- Carries a servo motor's rotor and delivers its torque.
- Datum: mounting face; forward is negative, in mm.
- Output end: plain Ø24 k6, from -50 to 0, M8 centre thread.
- Seal sleeve, bore 24.98: 0 to 12.
- Front bearing, bore 25: 12 to 32.6.
- Rotor core with end rings, bore 29.94: 44 to 98. It is pressed on from the rear.
- Rear bearing, bore 20: 101 to 115, then a 1.2 mm circlip (groove Ø19).
- Resolver rotor, bore 17: 121 to 147, then an M17 x 1 nut 5 wide.
- Loads: 900 N across the shaft at -25, 18 N m, up to 7,200 rpm.
- 20,000 a year.

Parts arrive from both ends, so the diameters fall away from a Ø32 collar between the front bearing and the core. The core and both bearings slide over smaller seats, and they and the resolver rotor each stop on a shoulder.

Bending peaks at the front bearing's centre: 900 N x 47.3 mm = 42.6 N m, which gives 28 MPa in Ø25. Torque adds 7 MPa in the Ø24 end. Plain C45 is ample, turned from bar, with the output end and bearing seats ground.

The core seat is Ø30, so the 29.94 bores press on by 0.06. From 46 to 98, under the sheets and the rear end ring, the seat has a straight knurl, which is drawn plain. The collar stands 1 mm above it and stops the first ring. Bearing shoulders are 3.5 mm high in front and 3 mm behind. Relief grooves 0.2 deep at the bearing shoulders let the grinding wheel run out and the rings seat squarely. The tail is Ø16.98 and ends at 153.5, past the nut. Centre holes at both ends carry the shaft for grinding.

CAD program (build123d, mm):

```python
"""Shaft."""

import functools
import math
from build123d import *

DRILL_POINT = 140
THREADS = {2.5: (0.45, 2.05), 3: (0.5, 2.5), 4: (0.7, 3.3), 5: (0.8, 4.2), 8: (1.25, 6.8)}  # pitch, tap drill
BODY_Y = 42
SHOULDER_L, STACK_L = 4, 50  # the stator's stack starts SHOULDER_L behind BODY_Y; the rotor's lies level with it and is as long
STACK_Y = BODY_Y + SHOULDER_L
STACK_END = STACK_Y + STACK_L
FRONT_BEARING, FRONT_BEARING_Y = (25, 52, 20.6, 34.4, 7.1, 2), 12  # 3205-2Z, behind the shaft seal
REAR_BEARING, REAR_BEARING_Y = (20, 47, 14, 28.6, 7.9, 1), 101  # 6204
RETAINER_Y = FRONT_BEARING_Y + FRONT_BEARING[2]
CIRCLIP_GROOVE_D = 19
CIRCLIP_GROOVE_W = 1.3
BALANCE_T = 2
END_D, END_L, END_CHAMFER = 24, 50, 1
CENTRE_D, CENTRE_CLEAR, CENTRE_DEPTH, CENTRE_THREAD = 12.2, 8.4, 6, 19
FIT_K = 0.01  # on the diameter; inside both k5 and k6
COLLAR_D, CORE_SEAT_D, REAR_SHOULDER_D = 32, 30, 26
UNDERCUT_W, UNDERCUT = 2, 0.2
TAIL_D = 16.98
TAIL_END = 153.5
TAIL_CHAMFER = 0.8
TAIL_CENTRE_D, TAIL_PILOT_D, TAIL_PILOT_DEPTH = 6.7, 3.15, 7  # DIN 332 A
RESOLVER_Y = 121


def outline(corners):
    """A sketch through corners (x, y) or (x, y, radius)."""
    anticlockwise = sum(a[0] * b[1] - b[0] * a[1] for a, b in zip(corners, [*corners[1:], corners[0]])) > 0
    with BuildSketch() as sketch:
        Polygon(*[c[:2] for c in corners[::1 if anticlockwise else -1]], align=None)
        for x, y, *radius in corners:
            if radius and radius[0]:
                fillet(sketch.vertices().sort_by_distance((x, y, 0))[0], radius[0])
    return sketch.sketch


def oblong(x0, x1, y0, y1, radius=0):
    return outline([(x0, y0, radius), (x1, y0, radius), (x1, y1, radius), (x0, y1, radius)])


def facing_front(points, y):
    return Locations(*[Plane((x, y, z), x_dir=(1, 0, 0), z_dir=(0, -1, 0)) for x, z in points])


def facing_rear(points, y):
    return Locations(*[Plane((x, y, z), x_dir=(1, 0, 0), z_dir=(0, 1, 0)) for x, z in points])


def spun(corners):
    """A body of revolution about z, from corners (radius, z)."""
    with BuildPart() as body:
        revolve(Plane.XZ * outline(corners), Axis.Z)
    return body.part


def point_length(d):
    return d / 2 / math.tan(math.radians(DRILL_POINT / 2))


def drill_depth(size, thread, run_out=3):
    return thread + run_out * THREADS[size][0]


def blind_hole(d, depth):
    return spun([(0, 0), (d / 2, 0), (d / 2, -depth), (0, -depth - point_length(d))])


def tapped_hole(size, thread, run_out=3):
    core, depth = THREADS[size][1], drill_depth(size, thread, run_out)
    return spun([(0, 0), (size / 2, 0), (size / 2, -thread), (core / 2, -thread), (core / 2, -depth), (0, -depth - point_length(core))])


def groove_section(d, start, end):
    return oblong(d / 2, d / 2 + 2, start, end)


BALANCE_Y = STACK_Y - BALANCE_T
CIRCLIP_Y = REAR_BEARING_Y + REAR_BEARING[2]


def shaft_profile(grinding=0):
    """Corners (radius, y) from the tip to the tail. The seats that are ground carry that much stock."""
    end, front, rear = (END_D + FIT_K) / 2 + grinding, (FRONT_BEARING[0] + FIT_K) / 2 + grinding, (REAR_BEARING[0] + FIT_K) / 2 + grinding
    collar, core, shoulder, tail = COLLAR_D / 2, CORE_SEAT_D / 2, REAR_SHOULDER_D / 2, TAIL_D / 2
    core_end = STACK_END + BALANCE_T + 1
    return [(END_D / 2 - END_CHAMFER, -END_L), (end, -END_L + END_CHAMFER + grinding), (end, 2 * grinding), (front, 1 + 2 * grinding),
            (front, RETAINER_Y), (collar - 0.4, RETAINER_Y), (collar, RETAINER_Y + 0.4), (collar, BALANCE_Y), (core, BALANCE_Y), (core, core_end - 1),
            (core - 0.5, core_end), (shoulder, core_end),
            (shoulder, REAR_BEARING_Y), (rear, REAR_BEARING_Y), (rear, RESOLVER_Y - 0.6 - 2 * grinding), (rear - grinding - 0.3, RESOLVER_Y),
            (tail, RESOLVER_Y), (tail, TAIL_END - TAIL_CHAMFER), (tail - TAIL_CHAMFER, TAIL_END)]


SHAFT_GROOVES = [(FRONT_BEARING[0] - 2 * UNDERCUT, RETAINER_Y - UNDERCUT_W, RETAINER_Y), (CORE_SEAT_D - 2 * UNDERCUT, BALANCE_Y, BALANCE_Y + 1.3),
                 (REAR_BEARING[0] - 2 * UNDERCUT, REAR_BEARING_Y, REAR_BEARING_Y + UNDERCUT_W),
                 (TAIL_D - 2 * UNDERCUT, RESOLVER_Y, RESOLVER_Y + UNDERCUT_W), (CIRCLIP_GROOVE_D, CIRCLIP_Y, CIRCLIP_Y + CIRCLIP_GROOVE_W)]


@functools.cache
def make_shaft():
    with BuildPart() as shaft:
        revolve(outline([(0, -END_L), *shaft_profile(), (0, TAIL_END)]), Axis.Y)
        for groove in SHAFT_GROOVES:
            revolve(groove_section(*groove), Axis.Y, mode=Mode.SUBTRACT)
        with facing_front([(0, 0)], -END_L):
            add(tapped_hole(8, CENTRE_THREAD), mode=Mode.SUBTRACT)
            add(blind_hole(CENTRE_CLEAR, CENTRE_DEPTH), mode=Mode.SUBTRACT)
            CounterSinkHole(1, CENTRE_D / 2, 1, 60)
        with facing_rear([(0, 0)], TAIL_END):
            add(blind_hole(TAIL_PILOT_D, TAIL_PILOT_DEPTH), mode=Mode.SUBTRACT)
            CounterSinkHole(1, TAIL_CENTRE_D / 2, 1, 60)
    return shaft.part


result = make_shaft()
```
